An inductive switch has to see where a gripper jaw is. Design the target that rides in the jaw and can be set by hand. Heights count from the pocket's floor, radii from the gripper's centre with the jaw closed, y from the jaw's middle.

- Pocket: 12.5 wide, open at radius 66.5, ending at radius 46.5. Between y 0.5 and 6.25 it runs in to radius 39. Its upright corners have a radius of 1.8, the edges of its floor 0.5.
- An M2.5 thread, 3 long, goes through the end wall at y -2.5, height 3.4. Behind it the screw's tip has room in to radius 30.
- The body's slot floor passes at height 7.0. A groove 6 wide in it, centred on y 0, gives room up to 8.4.
- The switch's face is at height 8.8, radius 63.
- The target's outer face must be settable from radius 51.5 to 64.5, with keys from the outer end only, and stay put under vibration.
- Dry chips, 5 to 90 °C.
- 1,200 a year.

An inductive switch sees steel from farthest off; aluminium would cut its range to about 0.4 of that. The load is only that of the setting screws. Free-cutting 11SMnPb30, milled from bar and blackened, is enough.

The body is 6.8 high, 0.2 below the slot floor. A nose 5 wide rises 1.3 more, to 8.1. That leaves 0.7 to the switch and 0.3 to the groove's top.

Two screws do the setting. An M2.5 screw pulls the cam inward; its head sits in a 5 mm counterbore. Beside it an M3 thread takes a set screw that pushes against the pocket's deep end. Pull and push side by side try to twist the cam, which jams it between the pocket walls. A heel 11 long on the push side takes that twist: with 0.1 total play it turns only about 0.5°, so the screws hardly bend. The rest of the cam is 4.5 long, which lets it go fully in without meeting the end wall.

The model, in OpenSCAD:

```openscad
// Switch cam: x counts outward from its outer face, y from the jaw's middle, z from its sole on the pocket's floor.

$fn = 96;
eps = 0.01;

EDGE = 0.4;
ROOT = 0.5; // radius along the pocket's floor, which the heel and the sole's broken edges clear
POCKET_W = 12.5;
HEEL_POCKET_Y = 0.5;
CAM_L = 4.5;
CAM_W = POCKET_W - 0.1;
CAM_H = 6.8;
CAM_CORNER = 1.4;
HEEL_L = 11; // takes the two screws' couple to the pocket's walls
HEEL_Y = HEEL_POCKET_Y + ROOT;
HEEL_ROOT = 2.5;
NOSE_W = 5;
NOSE_H = 1.3;
// one screw pulls the cam; one pushes it, at 0.2 N m, and jams it between the walls
CAM_SCREW_Z = CAM_H / 2;
PULL_Y = -2.5;
PUSH_Y = (HEEL_Y + CAM_W / 2) / 2;
PULL_CLEAR_D = 2.7;
PULL_HEAD_D = 5;
PULL_HEAD_DEPTH = 2.7;
LOCK_SCREW = 3;

side = CAM_W / 2;

// A hole that runs inward along the jaw from the outer face.
module hole(d, depth, y) {
    translate([eps, y, CAM_SCREW_Z])
        rotate([0, -90, 0])
            cylinder(d = d, h = depth + eps);
}

module plan() {
    // rounds only the inner corner between cam and heel
    offset(r = -HEEL_ROOT) offset(delta = HEEL_ROOT)
        polygon([
            [0, side],
            [EDGE - HEEL_L, side],
            [-HEEL_L, side - EDGE],
            [-HEEL_L, HEEL_Y],
            [-CAM_L, HEEL_Y],
            [-CAM_L, CAM_CORNER - side],
            [CAM_CORNER - CAM_L, -side],
            [0, -side]
        ]);
}

difference() {
    union() {
        linear_extrude(CAM_H) plan();
        // nose
        translate([-CAM_L, -NOSE_W / 2, 0])
            cube([CAM_L, NOSE_W, CAM_H + NOSE_H]);
    }

    // the sole's broken edges
    for (y = [-side, side])
        translate([-HEEL_L - eps, y, 0])
            rotate([90, 0, 90])
                linear_extrude(HEEL_L + 2 * eps)
                    circle(ROOT, $fn = 4);

    // pulling screw
    hole(PULL_HEAD_D, PULL_HEAD_DEPTH, PULL_Y);
    hole(PULL_CLEAR_D, CAM_L + 1, PULL_Y);

    // pushing screw
    hole(LOCK_SCREW, HEEL_L + eps, PUSH_Y);
}
```
